- Closes the rear of a drone's laser scanner, holds the laser module and cools it.
- Datum: the case's seam plane, x and z from the case's middle, y aft.
- Case: 62 by 100 mm outside, corners 8, wall 1.6. Four M2 screws enter from its top and bottom at x = ±14, 4 mm ahead of the seam.
- Laser module: rear face at y = 7, 48 mm square, centred on z = 20. M2.5 threads at x = ±20, z = 0 and 36. It sheds 16 W through a soft pad that needs a 1.2 mm gap.
- Fan: 40 x 40 x 10 mm, M3 holes 32 mm apart, centred on z = 0. It must stay outside the sealed room, and its lead passes in through a 4 mm bush.
- Room behind the seam: 36 mm. The case tilts about an axis along x at y = -21.5, z = 5.5, and the screw heads on the yoke behind it stand 73.6 mm from that axis.
- Rain and dust, up to 40 °C; 5,000 a year.

The laser's 16 W must leave a closed case, so the wall it bolts to becomes the heat sink. Die-cast A380 makes tray, fins and fan seat in one piece, with no joint in the heat's path.

The tray's floor lies at y = 8.2. Four bosses rise from it to the laser's face, so tightening the screws always leaves the pad its 1.2 mm. The wall is 2.6 mm thick under the laser and 1.6 mm at the sides.

Seven fins stand 8 mm apart, 1.5 mm thick at the tip and thicker toward the root for draft. The outer two reach to y = 32 all along, the other five only above and below the fan. In the middle these five stop at y = 21, where the fan sits in a well on four tapped posts and blows on them. A bush fills the hole for its lead, and the heads of the laser's screws cover theirs.

Four tongues, 8 mm long, enter the case and take the M2 screws, so no screw crosses the seam. The outside tapers rearward, so that its corners stay within 68 mm of the tilt axis and clear the yoke.

Bare rims would let rain and dust through the seam, as the M2 screws don't press them together, and a screw head alone covers its hole without sealing it. So a 1 mm bead of neutral-curing silicone sealant goes round the tray's rim before the case is closed, and some under the heads of the four M2 and the four M2.5 screws. Spread over the 1.6 mm rim, the bead fills a gap of up to 0.5 mm. It cures within a day, and must be cut and laid anew whenever the case is opened.

The part in FreeCAD (millimetres):

```python
"""Scanner back. Here the seam lies at y = 20, so each y is 20 more than in the brief."""

import math
import FreeCAD as App
import Part
from FreeCAD import Vector

X, Y, Z = Vector(1, 0, 0), Vector(0, 1, 0), Vector(0, 0, 1)
PITCH = {2: 0.4, 2.5: 0.45, 3: 0.5}  # ISO metric coarse threads
CLEAR = {2: 2.4, 2.5: 2.9, 3: 3.4}  # ISO 273 clearance holes
WALL = 1.6
BLEND, CORNER = 3, 0.8  # radii of the creases that show, and of inside corners
BOSS_D = 6
FAN_SIZE = 40
FAN_PITCH = 32
PAD_ROOM = 1.2
HEAD_WIDE = 62
HEAD_HIGH = 100
HEAD_SEAM = 20  # the rims meet here on a bead of silicone sealant
HEAD_REAR = 52
LIDAR_REAR = 27
BACK_WALL = 2.6
HEAD_FIN = 1.5
HEAD_FIN_PITCH = 8
HEAD_FAN_Y = 41
LIDAR_SCREWS = [(side * 20, z) for z in (0, 36) for side in (1, -1)]
TAB_X, TAB_Y = 14, HEAD_SEAM - 4


def slope(angle):
    return math.tan(math.radians(angle))


def facing(at, way):
    """A place whose z points along way, which is square to X."""
    return App.Placement(Vector(*at), App.Rotation(X, way.cross(X), way, "ZXY"))


FAN_SCREWS = [(u * FAN_PITCH / 2, v * FAN_PITCH / 2) for u in (1, -1) for v in (1, -1)]


def pegs(points, way, d, length, draft):
    """A pattern of round bosses or holes, d across at their start and narrowing by the draft."""
    return [Part.makeCone(d / 2, d / 2 - length * slope(draft), length, Vector(*at), way) for at in points]


def rim(outline, z):
    """The wire of lines and arcs along an oblong outline (wide, high, radius)."""
    wide, high, radius = outline
    turns = []
    for u, v, start in ((1, -1, -90), (1, 1, 0), (-1, 1, 90), (-1, -1, 180)):
        centre = Vector(u * (wide / 2 - radius), v * (high / 2 - radius), z)
        angles = [math.radians(start + turn) for turn in (0, 45, 90)]
        turns.append([centre + Vector(radius * math.cos(a), radius * math.sin(a), 0) for a in angles])
    edges = []
    for turn, following in zip(turns, turns[1:] + turns[:1]):
        if radius:
            edges.append(Part.Arc(*turn).toShape())
        edges.append(Part.LineSegment(turn[2], following[0]).toShape())
    return Part.Wire(edges)


def inset(outline, by):
    """An oblong outline, moved inward."""
    wide, high, radius = outline
    return wide - 2 * by, high - 2 * by, radius and radius - by


def crease(body, z):
    """The edges of a body that lie at one height."""
    return [edge for edge in body.Edges if all(abs(v.Point.z - z) < 1e-5 for v in edge.Vertexes)]


def tiers(levels, place):
    """A ruled loft through outlines at rising heights: (z, outline), or (z, outline, radius) where the crease is blended."""
    body = Part.makeLoft([rim(outline, z) for z, outline, *_ in levels], True, True)
    for z, _, *blend in levels:
        if blend:
            body = body.makeFillet(blend[0], crease(body, z))
    return body.transformed(place.toMatrix())


def pad(place, wide, high, radius, length, draft):
    """An oblong pad, rib or window along the z of a place, narrowing by the draft."""
    outline = (wide, high, radius)
    return tiers([(0, outline), (length, inset(outline, length * slope(draft)))], place)


def turned(profile, place):
    """A profile of (radius, z), revolved about the place's z."""
    points = [Vector(r, 0, z) for r, z in profile]
    solid = Part.Face(Part.makePolygon(points + points[:1])).revolve(Vector(0, 0, 0), Z, 360)
    return solid.transformed(place.toMatrix())


ALONG_Y = facing((0, 0, 0), Y)


def plain(at, along, d, depth):
    """A drilled hole, with the drill's point."""
    r = d / 2
    return turned([(0, -0.3), (r, -0.3), (r, depth), (0, depth + r * slope(31))], facing(at, along))


def tapped(at, along, size, tap_depth):
    """A tapped hole, with the drill's point."""
    r, depth = (size - PITCH[size]) / 2, tap_depth + 3 * PITCH[size]
    return turned([(0, -0.3), (size / 2, -0.3), (size / 2, tap_depth), (r, tap_depth),
                   (r, depth), (0, depth + r * slope(31))], facing(at, along))


HEAD_PLAN = (HEAD_WIDE, HEAD_HIGH, 8)
HEAD_DRAFT = 1


def head_inset(y):
    return (HEAD_SEAM - y) * slope(HEAD_DRAFT)


def back_body():
    rear = (HEAD_WIDE - 8, HEAD_HIGH - 28, 7)
    return tiers([(HEAD_SEAM, HEAD_PLAN), (HEAD_SEAM + 15, inset(HEAD_PLAN, 0.4), BLEND),
                  (HEAD_REAR, rear, BLEND)], ALONG_Y)


BACK_SCREW_Z = HEAD_HIGH / 2 - head_inset(TAB_Y) + 0.02 - WALL - 0.1
BACK_FLOOR = LIDAR_REAR + PAD_ROOM
FIN_ROOT, FAN_LEAD_AT = BACK_FLOOR + BACK_WALL, (4, -27)
FAN_BUSH_D = 4
BACK_HOLES = [*(tapped((x, TAB_Y, way * BACK_SCREW_Z), Z * -way, 2, 4.5) for way in (1, -1) for x in (TAB_X, -TAB_X)),
              *(plain((x, LIDAR_REAR, z), Y, CLEAR[2.5], FIN_ROOT - LIDAR_REAR + 1) for x, z in LIDAR_SCREWS),
              *(tapped((x, HEAD_FAN_Y, z), Y * -1, 3, 7) for x, z in FAN_SCREWS),
              plain((FAN_LEAD_AT[0], BACK_FLOOR, FAN_LEAD_AT[1]), Y, FAN_BUSH_D - 0.3, BACK_WALL + 1)]


def back_casting():
    """A tray that the laser unit is bolted to, with fins and a well for the fan outside it."""
    tab_z = HEAD_HIGH / 2 - WALL - 1.65
    tabs = [(x, way) for x in (TAB_X, -TAB_X) for way in (1, -1)]

    room = tiers([(HEAD_SEAM, inset(HEAD_PLAN, WALL)), (BACK_FLOOR, inset(HEAD_PLAN, WALL + 0.3), CORNER)], ALONG_Y)
    for x, way in tabs:
        room = room.cut(pad(facing((x, HEAD_SEAM, way * (tab_z + 1)), Y), 8, 5.2, 0, 24, -1.5))
    for peg in pegs([(x, LIDAR_REAR, z) for x, z in LIDAR_SCREWS], Y, 5.4, 2, -5):  # they set the pad's squeeze
        room = room.cut(peg)

    fins = [pad(facing((k * HEAD_FIN_PITCH, HEAD_REAR, 0), Y * -1), HEAD_FIN, HEAD_HIGH, 0, HEAD_REAR - FIN_ROOT, -1.5)
            for k in range(-3, 4)]
    well = pad(facing((0, HEAD_FAN_Y, 0), Y), FAN_SIZE + 2, FAN_SIZE + 8, 1, HEAD_REAR - HEAD_FAN_Y, -2)
    bosses = pegs([(x, HEAD_FAN_Y, z) for x, z in FAN_SCREWS], Y * -1, BOSS_D, HEAD_FAN_Y - FIN_ROOT, -2)
    floor = Part.makeBox(2 * HEAD_WIDE, FIN_ROOT - HEAD_SEAM, 2 * HEAD_HIGH, Vector(-HEAD_WIDE, HEAD_SEAM, -HEAD_HIGH))
    back = floor.multiFuse([fin.cut(well) for fin in fins] + bosses).removeSplitter()
    back = back.common(back_body())
    back = back.cut(room)
    # tongues that enter the housing
    tongues = [pad(facing((x, HEAD_SEAM, way * tab_z), Y * -1), 8, 3.2, 0, 8, 1.5) for x, way in tabs]
    return back.multiFuse(tongues).removeSplitter()


back = back_casting()
for hole in BACK_HOLES:
    back = back.cut(hole)

result = back
Part.show(result)
```
